- Closing member of a small valve for pure water or nitrogen.
- Datum: end of the plastic piston rod that carries it, z into the rod.
- Rod: M6 thread, 14 mm deep.
- Diaphragm hub: lies between rod and poppet, 2.4 mm thick, 14 mm across, with an 8 mm hole. An 8 × 1.5 mm O-ring sits in its underside. The hub itself must not be crushed.
- Seat: flat ring, 7 mm inside and 11 mm outside, at z = -6.4 when shut; chamber 30 mm across.
- Stroke: 2 mm.
- Loads: a spring presses it on the seat with 158 N; the piston can pull with 117 N if it sticks.
- Screwed in with 0.15 N m, from the seat side.
- Up to 2.8 bar, room temperature; no metal may touch the medium.
- 160 pieces a year.

The poppet must be hard enough to keep its face, yet soft enough to seal on a plain ring. PCTFE does both, and creeps less than PTFE. The spring gives 158 N on 56.5 mm², or 2.8 MPa at the seat.

It is turned in one piece, 18.4 mm long. The head is 14 mm across and 4 mm thick, so it overlaps the 11 mm seat by 1.5 mm, and by 0.5 mm at its spanner flats. Behind it an 8 mm collar, 2.4 mm long, passes through the diaphragm's hub and meets the rod. The tightening force goes through this collar, and only the O-ring is squeezed. That ring also keeps the thread loaded.

The M6 stud has a 4.4 mm relief next to the collar, so that it screws fully home. A pull of 117 N gives 7.7 MPa there.

Two flats, 12 mm apart and 3 mm high, take a spanner at the seat end, clear of the O-ring's face.

The model, in CadQuery:

```python
"""Poppet. It is screwed home by its flats with 0.15 N m, until its collar meets the piston at z = 0. Only the hub's O-ring is squeezed, and that keeps the thread loaded."""

import cadquery as cq

DIAPHRAGM = (39, 8)
DIAPHRAGM_HUB = 2.4
DISH = 2  # the rod of the shut valve ends so far below the face of the valve block, from which SEAT_Z counts
POPPET_D = 14
POPPET_T = 4
POPPET_FLATS = (12, 3)  # across, and height
POPPET_STUD = (6, 12)
POPPET_RELIEF = (4.4, 2.5)  # DIN 76
SEAT_Z = -DISH - DIAPHRAGM_HUB - POPPET_T
SIDES = (-1, 1)


def spanner_flats(across, z0, z1):
    return (
        cq.Workplane("XY", origin=(0, 0, z0))
        .pushPoints([(0, side * across * 3 / 4) for side in SIDES])
        .rect(2 * across, across / 2)
        .extrude(z1 - z0)
    )


(m, length), (neck, relief), face = POPPET_STUD, POPPET_RELIEF, SEAT_Z + DISH
part = (
    cq.Workplane("XY", origin=(0, 0, face))
    .circle(POPPET_D / 2)
    .extrude(POPPET_T)
    .faces(">Z")
    .workplane()
    .circle(DIAPHRAGM[1] / 2)
    .extrude(DIAPHRAGM_HUB)
    .faces(">Z")
    .workplane()
    .circle(neck / 2)
    .extrude(relief)
    .faces(">Z")
    .workplane()
    .circle(m / 2)
    .extrude(length - relief)
    .faces(">Z")
    .edges()
    .chamfer(0.6)
)

result = part.cut(spanner_flats(POPPET_FLATS[0], face, face + POPPET_FLATS[1]))
```
